Two of these beams form the sides of a toy cart, the same piece left and right, 100,000 a year. From the front wheel axle at 0, the rear axle lies at 112 mm, both being cross-shaped axles 4.7 mm over the tips that turn freely at up to 1,100 rpm; push-in pins sit at 24 and 32 mm and at 40 and 88 or 48 and 80 mm, and as a building element the beam needs the same hole at every 8 mm step, with shanks of 4.7 mm, ribs of 4.95, a lip of 5.3 that snaps out beyond the hole, and at either face room for that lip or for a collar of 5.8 mm that enters 0.75 mm. Neighbours on both faces leave an 8 mm layer less 0.2 mm, other beams may lie 8 mm above and below, and a leaning hand puts 12.5 N down on each of the pins at 48 and 80 mm.

Fifteen holes at 8 mm span the two axles. Each is 4.9 mm, which gives the axle 0.2 mm of play to run in and grips the ribs of a pin by 0.05. A recess of 6.0 by 0.8 mm at each mouth takes the collar or the lip, and a small ease leads the pin's lip in.

The beam is 7.8 mm wide and 7.4 high, so it clears neighbours on the grid all round. Under the hand, the front axle holds up each rail with 10.7 N; 48 mm back, at the pin hole, that bends the rail to about 11 MPa. ABS yields at around 40, and it is stiff and keeps its size.

A solid bar would sink between the holes. Waisted pockets 3.4 mm deep from both faces leave a 1 mm web, edge walls of about 1 mm and a collar round each hole. Everything pulls straight, so a plain injection mould parted at mid-width does it, with 0.8° of draft each way on the outside and 1.5° in the pockets. The holes stay straight, 2.8 mm from each side, on polished core pins.

CAD program (CadQuery, mm):

```python
"""Rail. Straight beam along x, centred, with its holes along z; the front axle's hole is at x = -56."""

import math

import cadquery as cq

PITCH = 8.0
GAP = 0.2  # between neighbours on the grid
WIDTH = PITCH - GAP  # of a beam, along its holes
ROUND_D = 7.4  # a beam's height
HOLE_D = 4.9
RECESS_D = 6.0
RECESS_DEPTH, HOLE_EASE = 0.8, 0.3  # the ease leads a pin's lip into the hole from either side
DRAFT = 0.8
BEAM_EDGE_R = 0.2
RAIL_HOLES = 15
POCKET_W, POCKET_DEPTH, POCKET_R, POCKET_DRAFT, COLLAR_R = 5.3, 3.4, 0.3, 1.5, 3.6
PIN_PLAY = 0.05  # between a collar, or a lip's ramp, and the floor of its recess; the recess also narrows by this much, on the radius, toward that floor
WHEELBASE = (RAIL_HOLES - 1) * PITCH


def pin_hole():
    """The kit's round hole along z, with a recess at each mouth."""
    floor = WIDTH / 2 - RECESS_DEPTH
    upper = [(HOLE_D / 2, floor - HOLE_EASE), (HOLE_D / 2 + HOLE_EASE / 2, floor),
             (RECESS_D / 2 - PIN_PLAY, floor), (RECESS_D / 2, WIDTH / 2), (0, WIDTH / 2)]
    lower = [(x, -z) for x, z in reversed(upper)]
    return cq.Workplane("XZ").polyline(lower + upper).close().revolve(360, (0, 0), (0, 1))


def pockets():
    """The two waisted pockets that core a beam out between two holes on the x axis."""
    y = POCKET_W / 2
    x = PITCH / 2 - math.sqrt(COLLAR_R**2 - y**2)  # where the collars meet the pocket's long sides
    neck = PITCH / 2 - COLLAR_R
    waist = (
        cq.Sketch()
        .segment((-x, -y), (x, -y))
        .arc((x, -y), (neck, 0), (x, y))
        .segment((x, y), (-x, y))
        .arc((-x, y), (-neck, 0), (-x, -y))
        .assemble()
        .vertices()
        .fillet(POCKET_R)
    )
    return (
        cq.Workplane("XY", origin=(0, 0, -WIDTH / 2))
        .placeSketch(waist)
        .extrude(POCKET_DEPTH, taper=POCKET_DRAFT)
        .mirror("XY", union=True)
    )


hole, pocket = pin_hole(), pockets()
holes = cq.Workplane("XY").rarray(PITCH, 1, RAIL_HOLES, 1).eachpoint(lambda loc: hole.val().moved(loc))
cores = cq.Workplane("XY").rarray(PITCH, 1, RAIL_HOLES - 1, 1).eachpoint(lambda loc: pocket.val().moved(loc))

rail = (
    cq.Workplane("XY")
    .slot2D(WHEELBASE + ROUND_D, ROUND_D)
    .extrude(WIDTH / 2, both=True, taper=DRAFT)
    .faces("|Z")
    .edges()
    .fillet(BEAM_EDGE_R)
    .cut(holes)
    .cut(cores)
)

result = rail
```
